Nine of these small gears work in each of a toy robot's three closed, greased gearboxes, so the maker needs 810,000 a year and drops them in by hand. Each turns on a 1.2 mm pin 3.6 mm from the gearbox axis, between a 12-tooth sun and a fixed 36-tooth ring, both nylon, module 0.3 and 20 degrees; the plate that bears the pin is at zero and the next plate at 1.8 mm. The pins are nylon too, save in the slowest stage, where they are acetal. In the slowest stage the pin pushes with up to 2.5 N when the output is held, and in the fastest the planet spins on its pin at about 7,700 rpm.

Between a 12-tooth sun and a 36-tooth ring there is room for exactly 12 teeth. Acetal slides well on nylon, teeth and pins alike. On the slowest stage's acetal pins like rubs on like, which wears faster, but they are greased and the gear turns on them at under 500 rpm, so no bush is needed. The piece is moulded, with the tooth form wire-eroded.

Width is 1.6 mm, which leaves 0.1 mm at each side. Half of the 2.5 N goes through each mesh: 1.25 / (1.6 x 0.3 x 0.245) is about 11 MPa in the tooth. The 1.3 mm bore has 0.1 mm of play, and its straight part, 1.1 mm long, sees 2.5 / (1.2 x 1.1) = 1.9 MPa.

Nobody should have to sort 810,000 gears by hand, so both ends are alike. The teeth are bevelled at each end and the bore is countersunk. Each face also has a dish 0.15 mm deep, 2.5 mm across its floor and 3.1 mm at its rim. The root circle is 2.88 mm, so the rim runs 0.11 mm into the feet of the teeth and takes up to 0.055 mm off their width at each end; the tooth still sees about 11 MPa. The gate lies in one of the dishes, where its stub can't rub on a plate.

CAD program (CadQuery, mm):

```python
"""Planet, about its pin's axis. Here z = 0 is the gear's own lower face, 0.1 mm above the plate that bears the pin."""

import math
import cadquery as cq

GAP = 0.1  # the countersink goes this much deeper than the dish
LEAD_IN = 0.3
PRESSURE_ANGLE = 20
FINE_MODULE = 0.3
FINE_BACKLASH = 0.08
PLANET_TEETH = 12
PLANET_W = 1.6
TOOTH_LEAD_IN = 0.2
GATE_DISH = (2.5, 0.15)  # floor and depth, in the planets' faces
PLANET_BORE = 1.3


def polar(r, angle):
    return (r * math.cos(angle), r * math.sin(angle))


def involute_wheel(module, teeth, tip_r, root_r, backlash, width, root_fillet=0.25):
    """Involute teeth, the first one centred on +x, with radial flanks below the base circle."""
    pitch_r, angle = module * teeth / 2, math.radians(PRESSURE_ANGLE)
    base_r = pitch_r * math.cos(angle)
    half = (math.pi * module - backlash) / (4 * pitch_r) + math.tan(angle) - angle
    last = math.sqrt((tip_r / base_r) ** 2 - 1)
    rolls = [last * k for k in (0, 0.45, 0.65, 0.85, 1)]
    flank = [(base_r * math.hypot(1, t), half - t + math.atan(t)) for t in rolls]

    step = 2 * math.pi / teeth
    outline = cq.Workplane("XY").moveTo(*polar(root_r, -half))
    for i in range(teeth):
        mid = i * step
        rising = [polar(r, mid - a) for r, a in flank]
        falling = [polar(r, mid + a) for r, a in reversed(flank)]
        outline = (
            outline.lineTo(*rising[0])
            .spline(rising[1:], includeCurrent=True)
            .threePointArc(polar(tip_r, mid), falling[0])
            .spline(falling[1:], includeCurrent=True)
            .lineTo(*polar(root_r, mid + half))
            .threePointArc(polar(root_r, mid + step / 2), polar(root_r, mid + step - half))
        )
    return (
        outline.close()
        .extrude(width)
        .edges("|Z")
        .filter(lambda e: abs(math.hypot(e.Center().x, e.Center().y) - root_r) < 1e-4)
        .fillet(root_fillet * module)
    )


def turned(points):
    """A ring or disc about the z axis, from its (radius, z) profile."""
    return cq.Workplane("XZ").polyline(points).close().revolve(360, (0, 0, 0), (0, 1, 0))


tip_r = FINE_MODULE * (PLANET_TEETH + 1.8) / 2
root_r = FINE_MODULE * (PLANET_TEETH - 2.4) / 2
bore_r = PLANET_BORE / 2
dish_r, dish_depth = GATE_DISH[0] / 2, GATE_DISH[1]

# The teeth are bevelled at both ends, to slide into mesh
bevel = turned([(tip_r - LEAD_IN, 0), (tip_r + LEAD_IN, 0), (tip_r + LEAD_IN, 2 * TOOTH_LEAD_IN)])

# Dish, with the bore's countersink in its floor
dish = turned(
    [
        (0, 0),
        (dish_r + LEAD_IN, 0),
        (dish_r, dish_depth),
        (bore_r + GAP, dish_depth),
        (bore_r, dish_depth + GAP),
        (0, dish_depth + GAP),
    ]
)

planet = involute_wheel(FINE_MODULE, PLANET_TEETH, tip_r, root_r, FINE_BACKLASH, PLANET_W)
planet = planet.cut(cq.Workplane("XY").circle(bore_r).extrude(PLANET_W))
for tool in (bevel, dish):
    planet = planet.cut(tool).cut(tool.mirror("XY", (0, 0, PLANET_W / 2)))

result = planet
```
